A farm drone needs a removable vessel for 50 kg of fertiliser granules, at least 50 litres, and all sizes here start from the centre of the floor of the collar under its outlet. The outlet enters this 130.8 mm collar, which is 24 mm deep; above it the vessel drops through a frame opening 280 mm wide, reaching 116 mm behind and 156 mm ahead, and rests on three tapered shoes with tops at 153 mm each side, 11 behind and 430 up, and on the centreline 174 ahead and 397 up. A battery stands 147 mm behind, a foam-lined lid closes on a rim of 330 x 248 mm centred 44 ahead and 647 up, and 8 mm pins, 32 ahead and 326 up, reach in to 124 mm from the centreline and must stop it lifting without touching it in flight. M4 screws hold the collar 12 up, at 20, 160 and 270 degrees anticlockwise from the right as seen from above; the lid's hinges 63 and 105 each side, 115 behind and 632 up; and its latch 21 each side, 218 ahead and 597 up. Climbing raises its load to 740 N; 20,000 a year.

A closed 50 litre vessel with a narrow outlet cannot be moulded round a solid core, so I blow it in HDPE, which fertiliser does not attack. The wall is drawn at 3 mm, and mouth and outlet are trimmed afterwards.

The belly must pass the 280 mm opening, so it is about 272 mm wide there. Most of the volume goes above the frame, where the body widens to about 475 mm. The estimate is 56 litres.

The step between belly and head rests on the shoes. Two grooves across it fit their tapers and centre the vessel fore and aft, and they also act as ribs that lead the load into the walls. Sideways the belly centres it between the side shoes, with about 2 mm of play each way. A shallow groove stiffens the belly's back.

A 22 mm pocket in each flank takes a locking pin with 2 mm of play below it. Below, the front and the sides slope in toward the 130 mm outlet, but the back is nearly upright and a level floor runs round the outlet, 41 mm deep behind it. Up to about 0.4 litres of granules can stay there and must be tipped out. Drilled holes take threaded inserts for the collar, the lid's hinges and its latch, since screws would not hold in this wall alone.

CAD program (CadQuery, mm):

```python
"""Hopper. x points right, y ahead and z up; the brief's datum, the centre of the collar's floor, lies at (0, 64, 148)."""

from math import cos, radians, sin, tan
import cadquery as cq

SIDES = (1, -1)
DECK_Z, DECK_SLOPE = 564, 10
BEAM_X = 153
BEAM_H = 60
TIE_Y = 238
CELL_TOP = 16
CELL_Y = 50
BUTTON_Z = 19.5
SHOE, SHOE_TOP, SHOE_SKIRT, SHOE_TAPER, SEAT_PLAY = (31, 40), 3, 3.5, 30, (0.8, 1.5)  # tapered shoes on the load cells' buttons centre the hopper, sideways by its belly and fore and aft by its grooves
HOPPER_WALL, HOPPER_R, HOPPER_TOP, HOPPER_BACK, HOPPER_FRONT, HOPPER_SIDE = 3, 18, 780, -78, 282, 235
SHOULDER_Z = DECK_Z + CELL_TOP / cos(radians(DECK_SLOPE))
HOPPER_HEAD = [(0, 90, (0, 0, HOPPER_TOP)), (180, DECK_SLOPE - 90, (0, 0, SHOULDER_Z)), (180, 0, (0, HOPPER_BACK, 700)), (0, 0, (0, HOPPER_FRONT, 700)),
               (90, 0, (HOPPER_SIDE, 0, 700)), (143, 0, (180, HOPPER_BACK, 700)), (42, 0, (HOPPER_SIDE, 206, 700)),
               (90, 29, (HOPPER_SIDE, 0, 728)), (180, 12, (0, HOPPER_BACK, 742)), (143, 22, (180, HOPPER_BACK, 734)), (42, 14, (HOPPER_SIDE, 206, 740)),
               (143, -38, (180, HOPPER_BACK, 632)), (87, -24, (HOPPER_SIDE, 0, 672)), (42, -30, (HOPPER_SIDE, 206, 590))]
HOPPER_BULGE = [(0, 90, (0, 0, 700)), (180, DECK_SLOPE - 90, (0, 0, SHOULDER_Z + 1)), (180, 0, (0, -30, 600)), (0, 0, (0, HOPPER_FRONT - 4, 600)),
                (95, 0, (HOPPER_SIDE + 3, 190, 600)), (100, 42, (HOPPER_SIDE + 3, 190, 640)), (92, -35, (HOPPER_SIDE, 190, 594)),
                (140, -10, (222, 20, 620)), (42, -3, (HOPPER_SIDE, 203, 640))]
BULGE_R = 28
HOPPER_BELLY = [(0, 90, (0, 0, 680)), (0, -90, (0, 0, 184)), (180, -1, (0, -49, 570)), (0, -1, (0, 211, 530)), (90, -1, (136, 0, 570)),
                (0, -14, (0, 214, 420)), (135, -4, (136, -42, 520)), (90, -50, (130, 0, 218)), (45, -8, (136, 205, 500))]
BELLY_BAND, BAND_R = (0, -71, 325), 30  # a shallow groove stiffens the belly's back
LOCK_Y = 110
LOCK_Z = -12
LOCK_PIN_D = 8
LOCK_REACH = 29
LOCK_POCKET_D = 22
LOCK_PLAY = 2
OUTLET_Y, OUTLET_D, OUTLET_Z = 64, 130, 148
MOUTH, MOUTH_Y, MOUTH_CORNER, MOUTH_H = (330, 248), 108, 60, 15
LID_HINGE_X = 84
LID_HINGE_Y = -51
LID_HINGE_FEET = 21
LID_LATCH_Z = 745
CUP_WALL = 3
CUP_H = 24


def slope(angle):
    return tan(radians(angle))


def polar(radius, angle):
    return radius * cos(radians(angle)), radius * sin(radians(angle))


DECK = cq.Location((0, 0, DECK_Z), (-DECK_SLOPE, 0, 0))
HOPPER_LOCKS = [DECK * cq.Location((side * BEAM_X, LOCK_Y, -BEAM_H), (0, 0, 90 - 90 * side)) for side in SIDES]
SHOES = [(DECK * cq.Location((0, y, BUTTON_Z))).toTuple()[0] for y in (CELL_Y, TIE_Y)]
OUTLET_INSERTS = [cq.Location((0, OUTLET_Y, OUTLET_Z), (0, 0, a)) * cq.Location((OUTLET_D / 2, 0, CUP_H / 2), (0, 90, 0)) for a in (20, 160, 270)]
HINGE_INSERTS = [cq.Location((side * LID_HINGE_X + s * LID_HINGE_FEET, LID_HINGE_Y, HOPPER_TOP)) for side in SIDES for s in SIDES]
LATCH_INSERTS = [cq.Location((s * LID_HINGE_FEET, HOPPER_FRONT, LID_LATCH_Z), (-90, 0, 0)) for s in SIDES]
HOPPER_INSERTS = OUTLET_INSERTS + HINGE_INSERTS + LATCH_INSERTS


def placed(shape, place):
    return cq.Workplane(obj=shape.val().moved(place))


def peg(d, z0, z1, draft=0):
    """A round boss or core pin, d across at z0, that narrows toward z1."""
    profile = [(0, z0), (d / 2, z0), (d / 2 - abs(z1 - z0) * slope(draft), z1), (0, z1)]
    return cq.Workplane("XZ").polyline(profile).close().revolve(360, (0, 0, 0), (0, 1, 0))


def faceted(facets, radius, inset=0):
    """A convex body of flat facets with blended edges; with an inset, the room inside a wall of that thickness."""
    core = cq.Workplane(origin=(0, 0, 500)).box(2000, 2000, 2000)
    for bearing, rise, (x, y, z) in facets:
        level, up = polar(1, rise)
        ahead, right = polar(1, bearing)
        for side in SIDES if bearing % 180 else (1,):
            normal = cq.Vector(side * level * right, level * ahead, up)
            plane = cq.Plane(cq.Vector(side * x, y, z) - normal * radius, cq.Vector(ahead, -side * right, 0), normal)
            core = core.cut(cq.Workplane(plane).rect(6000, 6000).extrude(3000))
    # the shell is hollow, so its outer skin is made solid
    skins = core.solids().val().shell([], radius - inset, kind="arc").Shells()
    return cq.Workplane(obj=cq.Solid.makeSolid(max(skins, key=lambda skin: skin.Area())))


def round_seam(body, parts, radius):
    """Rounds the edges where the parts of a body meet, which none of the parts had."""
    old = cq.Compound.makeCompound([edge for part in parts for edge in part.edges().vals()])

    def is_new(edge):
        return cq.Vertex.makeVertex(*edge.positionAt(0.4).toTuple()).distance(old) > 1e-3

    return body.edges().filter(is_new).fillet(radius)


def join(body, tool, radius):
    return round_seam(body.union(tool), (body, tool), radius)


def carve(body, tool, radius):
    return round_seam(body.cut(tool), (body, tool), radius)


def groove(shoe, width, play, inset):
    """The room for a shoe, right across the hopper."""
    _, seat_y, seat_z = shoe
    top = seat_z + SHOE_TOP + inset
    half = width / 2 - (SHOE_TOP + SHOE_SKIRT) * slope(SHOE_TAPER) + play + inset * slope(45 - SHOE_TAPER / 2)
    points = [(seat_y + s * (half + drop * slope(SHOE_TAPER)), top - drop) for s in SIDES for drop in (18, 0)[::s]]
    return cq.Workplane("YZ", origin=(-300, 0, 0)).polyline(points).close().extrude(600).edges("|X and >Z").fillet(1.5 + inset)


def hopper_body(inset, mouth=MOUTH_H, outlet=OUTLET_Z + CUP_WALL / 2):
    body = join(faceted(HOPPER_HEAD, HOPPER_R, inset), faceted(HOPPER_BULGE, BULGE_R, inset), 6 + inset)

    # they are ribs too, which carry the shoes' load into the walls
    side_groove, front_groove = [groove(shoe, width, play, inset) for shoe, width, play in zip(SHOES, SHOE[::-1], SEAT_PLAY)]
    grooves = side_groove.union(front_groove)
    if inset:  # the blown skin is round behind the grooves' lips
        body = carve(body, grooves, 2)
    else:
        body = body.cut(grooves)

    band = placed(peg(2 * (BAND_R + inset), -200, 200), cq.Location(BELLY_BAND, (0, 90, 0)))
    belly = faceted(HOPPER_BELLY, HOPPER_R, inset).cut(band)
    spout = placed(peg(OUTLET_D - 2 * inset, outlet, 220), cq.Location((0, OUTLET_Y, 0)))
    neck = (
        cq.Workplane(origin=(0, MOUTH_Y, HOPPER_TOP - 20))
        .rect(MOUTH[0] - 2 * inset, MOUTH[1] - 2 * inset)
        .extrude(20 + mouth)
        .edges("|Z")
        .fillet(MOUTH_CORNER - inset)
    )
    for joined in (belly, spout, neck):
        body = join(body, joined, 3 + inset)

    pocket = peg(LOCK_POCKET_D + 2 * inset * slope(42), -inset, 15, -6).faces("<Z").edges().fillet(3 + inset)
    pocket_z = LOCK_Z + (LOCK_POCKET_D - LOCK_PIN_D) / 2 - LOCK_PLAY
    for lock in HOPPER_LOCKS:
        body = carve(body, placed(pocket, lock * cq.Location((-LOCK_REACH - 3, 0, pocket_z), (0, 90, 0))), 7 - inset)
    return body


hopper = hopper_body(0).cut(hopper_body(HOPPER_WALL, MOUTH_H + 1, OUTLET_Z - 1))
for place in HOPPER_INSERTS:
    hopper = hopper.cut(placed(peg(6, -5, 0.5), place))

result = hopper
```
